The thumb of a robotic hand swings through 90 degrees on one shaft, which a worm wheel turns. Along the shaft's axis, from the middle of the window in the palm's mound where the thumb's carrier turns (the carrier's own middle is at 0.45 mm):

- Three fixed bronze bushes with a 5.00 mm bore cover -11.6 to -8.1, 9.0 to 12.5 and 40.3 to 43.8 mm. The last bore is closed about 1 mm beyond its bush.
- The carrier fills the space between the first two bushes. It has a 5 mm bore and an M3 set screw at 5.5 mm.
- The wheel's hub, with a 5 mm bore, has a cross hole for a 1.5 mm spring pin at 34.5 mm. Pin and set screw must be reached from the same side.
- The shaft goes in last, from the carrier's end, through all of these.
- A knock on the thumb puts 1.9 N m between carrier and wheel.
- Play at the thumb's tip should be slight, and wear low. 30 a year.

Because the shaft is pushed through three bushes, the carrier and the wheel, it has one diameter over its whole 55.4 mm, with a 0.3 mm chamfer on the end that leads. It is turned from 420 stainless, hardened, and ground to 4.97 mm. That leaves 0.03 mm in the bushes, and a hard surface to run on bronze.

The knock's 1.9 N m gives 79 MPa of shear in the plain shaft and roughly 106 MPa across the pin hole, so 5 mm is enough.

The 1.5 mm hole goes right through at 34.5 mm, so the pin holds the wheel on both sides. The carrier's set screw bears on a flat 5 mm long, centred at 5.5 mm and 2 mm from the axis. The flat also keeps the screw's mark below the round, so the shaft draws out. Hole and flat face the same way, and are made before hardening. Whether the flat bears the knock is to be tested.

The part in OpenSCAD (millimetres):

```openscad
// Thumb shaft.

$fn = 96;

LEAD_IN = 0.3;  // chamfer on bores and on the ends that enter them
THUMB_CENTRE = [-41, -7, 57.3];  // the opposition axis, at the middle of the mound's window
THUMB_LEAN = 35;
HUB_L = 3.2;
WHEEL_W = 4;
WHEEL_PIN_D = 1.5;
WHEEL_GAP = 0.2;
CROSS_MOTOR_Z = 88.5;
THUMB_SHAFT_D = 5;
THUMB_SHAFT_PLAY = 0.03;
THUMB_FLAT = 2;
LOWER_LUG = [-11.6, -8.6];
THUMB_BUSH_L = 3;
THUMB_FLANGE_T = 0.5;
CARRIER_SET_AT = 5.5;
eps = 0.01;

WHEEL_AT = (CROSS_MOTOR_Z - THUMB_CENTRE[2]) / cos(THUMB_LEAN);
WHEEL_HUB_AT = WHEEL_AT - WHEEL_W / 2 - HUB_L;
THUMB_SHAFT = [LOWER_LUG[0], WHEEL_AT + WHEEL_W / 2 + WHEEL_GAP + THUMB_FLANGE_T + THUMB_BUSH_L];
THUMB_FLAT_SPAN = [CARRIER_SET_AT - 2.5, CARRIER_SET_AT + 2.5];

// The solid of revolution about z of [diameter, z] corners.
module turned(profile) {
    rotate_extrude()
        polygon([for (c = profile) [c[0] / 2, c[1]]]);
}

module pin_hole(outside, z) {
    translate([0, 0, z])
        rotate([0, 90, 0])
            cylinder(d = WHEEL_PIN_D, h = outside + 2 * eps, center = true);
}

start = THUMB_SHAFT[0];
end = THUMB_SHAFT[1];
d = THUMB_SHAFT_D - THUMB_SHAFT_PLAY;

difference() {
    turned([[0, start], [d, start], [d, end - LEAD_IN], [d - 2 * LEAD_IN, end], [0, end]]);
    translate([THUMB_FLAT, -d, THUMB_FLAT_SPAN[0]])
        cube([d - THUMB_FLAT, 2 * d, THUMB_FLAT_SPAN[1] - THUMB_FLAT_SPAN[0]]);
    pin_hole(d, WHEEL_HUB_AT + HUB_L / 2);
}
```
